Two a year are needed of a small piece that hangs a 50 g webcam from a horizontal bar above a fish tank. The bar is 12 mm high and has two M3 threads, 12 mm apart; their midpoint is the datum. The webcam's hinge lug, 9 mm wide with a rounded top, takes an M3 screw 13 mm below the datum and lies flush with the bar's face, so that the camera can be tilted and then clamped. The camera's flat back lies 5.5 mm below this screw's axis and reaches 7 mm out past the bar's face, where it is up to 21 mm wide. Its 3.5 mm lead, with a plug too large to thread through a small hole, must be held about 18 mm above the datum. The air is damp, and the only load is the camera's weight.

Bar and lug share one plane, so a flat plate joins them. I print it solid in PETG, lying flat, which keeps the layers in the plane of the load. Damp air doesn't trouble it, and two a year don't justify anything more.

The plate is 22 mm wide, which leaves 5 mm beside each bar screw's axis, and 5 mm thick, stiff enough to clamp the hinge against. It runs from 17.5 mm below the datum, 4.5 mm past the hinge's axis, to 25 mm above it. Its three screw holes are 3.4 mm. At full width down to its lower end, even with 3 mm corners, it would let the camera tilt only about 7° either way before the camera's back met those corners. So from the bar's lower edge, 6 mm below the datum, the plate narrows to a 9 mm tongue, which ends in a 4.5 mm radius about the hinge's axis, like the lug; that end stays 1 mm clear of the camera's back as it tilts.

The lead's plug can't pass an eye, so the 4.5 mm eye opens upward through a 3 mm slit. The 3.5 mm lead is squeezed through the slit and then lies loose in the eye. Chamfers of 1 mm at the slit's mouth guide it in.

The part in CadQuery (millimetres):

```python
"""Camera holder. The webcam's lead is pressed into the eye through its slit"""

import cadquery as cq

CLEAR = {2.5: 2.9, 3: 3.4, 4: 4.5, 5: 5.5}  # clearance holes by thread
HOLDER_W, HOLDER_T, HOLDER_HIGH, HOLDER_SCREWS, HOLDER_PIVOT, HOLDER_EYE, HOLDER_EYE_D, HOLDER_SLIT = 22, 5, 25, 12, -13, 18, 4.5, 3
ARM_H, CAMERA_LUG_R = 12, 4.5

result = (
    cq.Workplane("XY")
    .box(HOLDER_W, HOLDER_HIGH + ARM_H / 2, HOLDER_T, centered=(True, False, False))
    .translate((0, -ARM_H / 2, 0))
    .edges("|Z")
    .fillet(3)
)

# below the bar, a tongue rounded about the hinge's axis lets the camera tilt
tongue = (
    cq.Workplane("XY")
    .center(0, HOLDER_PIVOT)
    .circle(CAMERA_LUG_R)
    .extrude(HOLDER_T)
    .moveTo(0, -HOLDER_PIVOT / 2)
    .rect(2 * CAMERA_LUG_R, -HOLDER_PIVOT)
    .extrude(HOLDER_T)
)
result = result.union(tongue)

screws = (
    cq.Workplane("XY")
    .pushPoints([(-HOLDER_SCREWS / 2, 0), (HOLDER_SCREWS / 2, 0), (0, HOLDER_PIVOT)])
    .circle(CLEAR[3] / 2)
    .extrude(HOLDER_T)
)
eye = cq.Workplane("XY").center(0, HOLDER_EYE).circle(HOLDER_EYE_D / 2).extrude(HOLDER_T)
slit = (
    cq.Workplane("XY")
    .center(0, HOLDER_EYE + HOLDER_HIGH / 2)
    .rect(HOLDER_SLIT, HOLDER_HIGH)
    .extrude(HOLDER_T)
)

result = (
    result.cut(screws)
    .cut(eye)
    .cut(slit)
    .edges("|Z")
    .edges(">Y")
    .filter(lambda e: abs(e.Center().x) < HOLDER_SLIT)
    .chamfer(1)
)
```
